Two of the four rotors on a quadcopter turn anticlockwise seen from above and need this propeller, 4,000 a year. It sits on a flat seat 14 mm across, centred by a 4.96 mm shaft and clamped by a flanged M5 nut 11 mm across, on a shaft thread that begins 5.5 mm above the seat and runs to 15 mm. It must give 24 N of thrust at 21,500 rpm for no more than 0.30 N m, allow a forward speed of 100 km/h, stay within a 190 mm circle and work outdoors from -10 to 50 °C.

Twisted aerofoils in these numbers call for moulding. PA6-GF30 is stiff and fills the 0.3 mm trailing edge.

Three blades sweep 178 mm at 101.6 mm pitch. At 358 rev/s that is 131 km/h before slip. Near the hub the blade is set flatter than its pitch, at no more than 25°, so the root stays within the hub's 7 mm height.

Each blade weighs about 2.15 g, centred 38 mm out. At full speed it pulls 415 N on some 26 mm² of root, or 16 MPa. Lift adds bending, so the blades taper from about 3 mm thick at the hub to 1 mm at the tip, and a 1 mm fillet joins them to it. Thrust and fatigue are to be tested.

The hub is 15 mm across, slightly barrelled for draft. Six blind holes from below thin it for even cooling and leave a solid rib behind each blade root.

CAD program (build123d, mm):

```python
"""Propeller CCW."""

import math
from functools import cache
from build123d import *

PROP_R, PROP_PITCH, BLADES = 89, 101.6, 3
ROOT_ANGLE, ROOT_TWIST, STEEPEST, ROOT_FILLET = 10, 0.8, 25, 1  # the blade leaves the hub flatter than its pitch; degrees, degrees a mm
HUB_D = 15
HUB_H = 7
HUB_BORE = 5
HUB_CORE_D, HUB_CORE_R, HUB_CORE_DEPTH, HUB_BULGE, DRAFT = 2.4, 4.8, 5, 0.15, 1
BLADE_CAMBER, BLADE_CONING = 0.04, 3  # camber by chord; rise of the tip
TRAILING_EDGE, ROOT_EDGE, ROOT_REACH = 0.3, 1.7, 25  # its thickness, what that gains toward the axis, and from which radius
BLADE_ROWS = [  # radius, trailing edge, leading edge, thickness
    (4, -4.0, 4.4, 3.2), (9, -5.9, 6.1, 3.0), (14, -7.3, 7.4, 2.7), (20, -8.3, 8.4, 2.45), (27, -8.7, 8.9, 2.2),
    (35, -8.7, 9.0, 2.0), (43, -8.3, 8.8, 1.8), (51, -7.7, 8.4, 1.65), (59, -6.9, 7.8, 1.5), (67, -5.8, 6.9, 1.35),
    (74, -4.7, 5.9, 1.2), (80, -3.6, 5.0, 1.1), (84, -2.9, 4.2, 1.05), (86.5, -2.5, 3.5, 1.0), (88, -2.4, 2.4, 1.0),
    (PROP_R - 0.1, -2.5, 0.6, 1.0)]
LOW = (Align.CENTER, Align.CENTER, Align.MIN)
NOSE_STEPS = [k / 8 for k in range(-8, 9)]  # round a section: -1 ends its face, 0 is its nose, 1 ends its back


def trailing_edge(radius):
    return TRAILING_EDGE + ROOT_EDGE * max(0, 1 - radius / ROOT_REACH) ** 2


def camber_point(row, u):
    """A point of a section's camber line, at that share of the chord behind its nose."""
    radius, trailing, leading, _ = row
    chord, steepest = leading - trailing, min(ROOT_ANGLE + ROOT_TWIST * radius, STEEPEST)
    slope = min(PROP_PITCH / (2 * math.pi * radius), math.tan(math.radians(steepest)))
    rise = slope * (0.5 - u) + 4 * BLADE_CAMBER * (u * (1 - u) - 1 / 6)
    return Vector(radius, leading - u * chord, HUB_H / 2 + BLADE_CONING * (radius / PROP_R) ** 2 + chord * rise)


def blade_section(row):
    """A NACA four-digit aerofoil: a round nose, and a thin, rounded trailing edge."""
    edge, points = trailing_edge(row[0]), []
    for step in NOSE_STEPS:
        u = step ** 2
        half = 5 * (row[3] - 0.3 * edge) * (0.2969 * abs(step) - 0.126 * u - 0.3516 * u ** 2 + 0.2843 * u ** 3 - 0.1036 * u ** 4) + u * edge / 2
        points.append(camber_point(row, u) + Vector(0, 0, math.copysign(half, step)))
    skin = Edge.make_spline(points, parameters=NOSE_STEPS)
    tail = Edge.make_spline([points[-1], points[0]], tangents=[(skin % end) * 1.6 * edge for end in (1, 0)], parameters=[0, 1], scale=False)
    return Face(Wire([skin, tail]))


@cache
def make_propeller_ccw():
    """The hub is slightly barrelled for draft, and cored so that a rib stands behind each root."""
    rim = HUB_D / 2 - HUB_BULGE
    with BuildPart() as blade:
        loft([blade_section(row) for row in BLADE_ROWS])
    with BuildPart() as propeller:
        with BuildSketch(Plane.XZ.rotated((0, 0, 180 / BLADES))):
            with BuildLine():
                Polyline((rim, 0), (0, 0), (0, HUB_H), (rim, HUB_H))
                ThreePointArc((rim, HUB_H), (HUB_D / 2, HUB_H / 2), (rim, 0))
            make_face()
        revolve(axis=Axis.Z)
        with PolarLocations(0, BLADES):
            add(blade.part)
        roots = [edge for edge in propeller.edges().filter_by(GeomType.BSPLINE) if math.hypot((edge @ 0.5).X, (edge @ 0.5).Y) < HUB_D / 2 + 0.1]
        fillet(roots, ROOT_FILLET)
        Hole(HUB_BORE / 2)
        with PolarLocations(HUB_CORE_R, 2 * BLADES, start_angle=90 / BLADES):
            Cone(HUB_CORE_D / 2, HUB_CORE_D / 2 - HUB_CORE_DEPTH * math.tan(math.radians(DRAFT)), HUB_CORE_DEPTH, align=LOW, mode=Mode.SUBTRACT)
    return propeller.part


result = make_propeller_ccw()
```
